- Wheel for a hand-pushed caddy at the poolside, loaded with up to 103 N, at walking pace over tiles and paving.
- Datum: the wheel's inner edge, Z outward.
- It turns on a fixed plastic stub, 26.3 mm across at Z 0 and 25.7 mm at its end, Z 29.7. The axis is 100 mm above the ground.
- A support ring, 96 mm across, ends at Z −8 behind the wheel. Six gussets tie it to the stub. Beside the stub, out to 34 mm across, they reach Z −0.5 and stop the wheel's boss.
- A round cover, 146 mm across and 19.5 mm deep, presses into the outer side and grips a central boss 33.1 mm across. It reaches from Z 25.5 to Z 45. A screw and washer in the end of the stub hold the cover, and with it the wheel.
- The outer side may reach Z 55.
- Wet, sunny, some grit. 12,000 a year.

The load is small: 103 N over a bore of 26 x 29.7 mm is 0.13 MPa. A plain bore running on the stub will do at walking pace, without a bearing to rust. It follows the stub's taper with 0.3 mm of clearance all round, so that grit and water pass.

The radius of 100 mm comes from the axis height. A width of 46 mm keeps the wheel from sinking into joints, and puts its face 1 mm outside the cover.

It is moulded in black PP, stabilised against UV for the sun, as an open shell, with a tread wall of about 3 mm and a 3 mm web. The web's outer face lies at Z 25.5, where the cover rests. Ten ribs tie the bore to the rim of the well, and ten more carry the tread, all drawn from the inner side. The boss stands up from the web for the cover to grip.

CAD program (build123d, mm):

```python
"""Caddy wheel."""

import math
from build123d import *

CADDY_WHEEL_R = 100
CADDY_WHEEL_WIDE = 46
HUB_R = 73
STUB_D, STUB_END, WHEEL_WEB = 26, 29.7, 25.5


def tan(degrees):
    return math.tan(math.radians(degrees))


def rect(wide, high, r=0, at=(0, 0)):
    return [(at[0] + sx * wide / 2, at[1] + sy * high / 2, r) for sx, sy in ((1, -1), (1, 1), (-1, 1), (-1, -1))]


def outline(corners, inset=0, z=0):
    """A sketch from its corners (x, y, radius), with every side moved inward by inset."""
    spots = [Vector(c[0], c[1], z) for c in corners]
    hand = math.copysign(1, sum(a.cross(b).Z for a, b in zip(spots, spots[1:] + spots[:1])))
    turns = []
    for k, spot in enumerate(spots):
        a, b = (spot - spots[k - 1]).normalized(), (spots[(k + 1) % len(spots)] - spot).normalized()
        spot += Vector(-a.Y - b.Y, a.X + b.X) * (hand * inset / (1 + a.dot(b)))
        bend = math.atan2(a.cross(b).Z, a.dot(b))
        r = max(corners[k][2] - inset * math.copysign(1, bend * hand), 0.2) if corners[k][2:] and corners[k][2] else 0
        leg = r * math.tan(abs(bend) / 2)
        turns.append((spot - a * leg, spot + (b - a).normalized() * (r / math.cos(bend / 2) - r) if r else None, spot + b * leg))
    edges = []
    for (start, middle, end), following in zip(turns, turns[1:] + turns[:1]):
        if middle is not None:
            edges.append(Edge.make_three_point_arc(start, middle, end))
        if (following[0] - end).length > 1e-6:
            edges.append(Edge.make_line(end, following[0]))
    return Face(Wire(edges))


def tapered(corners, z0, z1, draft=1, inset=0, edge=0):
    """The sketch extruded from z0 to z1 with draft; edge rounds its far end."""
    near, far = outline(corners, inset, z0), outline(corners, inset + abs(z1 - z0) * tan(draft), z1)
    solid = Solid.make_loft([near.outer_wire(), far.outer_wire()], ruled=True) if draft else Solid.extrude(near, (0, 0, z1 - z0))
    return solid.fillet(edge, [e for e in solid.edges() if abs(e.position_at(0.5).Z - z1) < 1e-4]) if edge > 0 else solid


def turned(section):
    """A half section (r, z, radius) revolved about Z."""
    return Solid.revolve(Plane.XZ.location * outline(section), 360, Axis.Z)


def peg(d, z0, z1, at=(0, 0), draft=0.5):
    """A round boss or core pin, d across at z0 and drafted toward z1."""
    return Pos(*at) * turned([(0, z0), (d / 2, z0), (d / 2 - abs(z1 - z0) * tan(draft), z1), (0, z1)])


def rod(d, z0, z1, at=(0, 0)):
    return peg(d, z0, z1, at, 0)


def rib(a, b, thick, z0, z1, draft=0.5):
    """A rib from a to b, thick at its root z0."""
    run = (b[0] - a[0], b[1] - a[1])
    return Pos((a[0] + b[0]) / 2, (a[1] + b[1]) / 2) * Rot(0, 0, math.degrees(math.atan2(run[1], run[0]))) * tapered(rect(math.hypot(*run), thick), z0, z1, draft)


def around(solid, count, start=0):
    return [Rot(0, 0, start + 360 * k / count) * solid for k in range(count)]


def join(*solids):
    add(list(solids))


r, face, bore = CADDY_WHEEL_R, CADDY_WHEEL_WIDE, STUB_D / 2 + 0.35
with BuildPart() as wheel:
    revolve(Plane.XZ * outline([(r, 0, 0), (r - 0.5, face, 6), (HUB_R + 1, face, 1.5), (HUB_R + 0.5, WHEEL_WEB), (bore + 3.2, WHEEL_WEB), (bore + 3.2, STUB_END), (bore - 0.2, STUB_END), (bore + 0.1, 0), (bore + 3, 0),
                                (bore + 3.3, WHEEL_WEB - 3), (HUB_R + 3.5, WHEEL_WEB - 3), (HUB_R + 4, face - 3.2), (r - 3.7, face - 3.2, 3), (r - 3.2, 0)]))
    join(*around(rib((bore + 2, 0), (HUB_R + 3, 0), 2, WHEEL_WEB - 2, 8), 10), *around(rib((HUB_R + 2.5, 0), (r - 2, 0), 2.1, face - 2.6, 8).cut(rod(2 * HUB_R + 4, WHEEL_WEB - 1, face)), 10))

result = wheel.part
```
